Joins a track wheel to the shaft of its gearmotor on a small robot. Datum: the wheel's seating face, with z pointing away from the motor; mm.

- Shaft: 6 diameter, ending at z −1.5 with a 0.5 chamfer. A flat, 2.5 from the axis, covers its last 14.
- Wheel: 8 thick, bore 10.1. Outside it lies a plate 2 thick, bore 10.5. Four M3 screws on a 16 circle pass through both and reach 6 into the hub.
- Motor screws: four heads of 5.6 diameter on a 26 circle, their tops at z −16.6. They stand still.
- Torque 0.72 N m, 3.8 N m at stall, both ways. Radial load up to 150 N at z 4.
- The wheel's position along the shaft must come right without measuring.
- Dry outdoor use; 300 a year.

Everything here is round and has to run true, so the hub is turned from 6061-T6 bar, then drilled, tapped and anodised.

The shaft's bore is 14.5 mm deep. Its shoulder meets the shaft's end and sets the wheel's position by itself. A 4 mm hole continues through the hub and lets air out. An M4 screw, 10 mm behind the wheel's face, bears on the flat and passes between the wheel's screws.

The body is 22 mm across, which leaves 1.5 mm outside the M3 threads. At stall each of those screws carries 3.8 / (4 × 0.008) = 119 N. A spigot 10 mm in diameter and 10 mm long passes through wheel and plate. It centres the wheel within 0.05 mm; the plate has 0.25 mm of play all round, which does no harm, since nothing runs on it.

The hub is 16 mm long behind the wheel and ends 0.6 mm short of the motor's screw heads. Its last 3 mm narrow to 19 mm. The heads leave a 20.4 mm circle free, so the nose would miss them even if that gap closed.

CAD program (CadQuery, mm):

```python
"""Drive hub. The wheel seats on Z = 0. The hub goes on until the shaft's end meets the shoulder in its bore; the lock screw comes in along Y onto the flat."""

import math
import cadquery as cq

TRACK_X = 108
WHEEL_THICK = 8
WHEEL_BOLT_CIRCLE = 16
WHEEL_PLATE_THICK = 2
WHEEL_X = TRACK_X - WHEEL_THICK / 2
M3_PITCH = 0.5
TRAY_WIDTH = 170
TRAY_SHEET = 2.5  # thickness of the wall that carries the motor
WALL_OUT = TRAY_WIDTH / 2
WALL_IN = WALL_OUT - TRAY_SHEET
SHAFT_D = 6
SHAFT_LENGTH = 20
HUB_D = 22
HUB_CHAMFER = 0.5
DRIVE_HUB_LENGTH = 16
HUB_NOSE_D, HUB_NOSE = 19, 3  # passes inside the heads of the motor's screws
HUB_SEAT = WALL_IN + SHAFT_LENGTH - WHEEL_X + DRIVE_HUB_LENGTH  # depth of the shoulder on which the shaft's end stops
HUB_VENT_D, HUB_UNREAMED, REAM_STOCK = 4, 0.3, 0.2
HUB_PILOT_D, HUB_PILOT_LENGTH = 10, WHEEL_THICK + WHEEL_PLATE_THICK
HUB_THREAD, HUB_DRILL = 7.5, 10
LOCK_SCREW_Z = -10


def bolt_circle(diameter):
    """Four places at 45 degrees to the axes."""
    return [(diameter / 2 * math.cos(a), diameter / 2 * math.sin(a)) for a in map(math.radians, range(45, 360, 90))]


seat = cq.Workplane("XY")
nose_end = cq.Workplane("XY", origin=(0, 0, -DRIVE_HUB_LENGTH))
bolts = seat.pushPoints(bolt_circle(WHEEL_BOLT_CIRCLE))
lock_screw = cq.Workplane("XZ", origin=(0, 0, LOCK_SCREW_Z)).circle(4 / 2).extrude(-HUB_D)

hub = (
    seat.circle(HUB_D / 2)
    .extrude(-(DRIVE_HUB_LENGTH - HUB_NOSE))
    .edges("%CIRCLE")
    .chamfer(HUB_CHAMFER)
    .union(nose_end.circle(HUB_NOSE_D / 2).extrude(DRIVE_HUB_LENGTH))
    .union(seat.circle(HUB_PILOT_D / 2).extrude(HUB_PILOT_LENGTH))
    .cut(nose_end.circle(HUB_VENT_D / 2).extrude(DRIVE_HUB_LENGTH + HUB_PILOT_LENGTH))
    .cut(nose_end.circle((SHAFT_D - REAM_STOCK) / 2).extrude(HUB_SEAT))
    .cut(nose_end.circle(SHAFT_D / 2).extrude(HUB_SEAT - HUB_UNREAMED))
    .edges("<Z or >Z")
    .chamfer(HUB_CHAMFER)
    .cut(bolts.circle(3 / 2).extrude(-HUB_THREAD))
    .cut(bolts.circle((3 - M3_PITCH) / 2).extrude(-HUB_DRILL))
    .cut(lock_screw)
)

result = hub
```
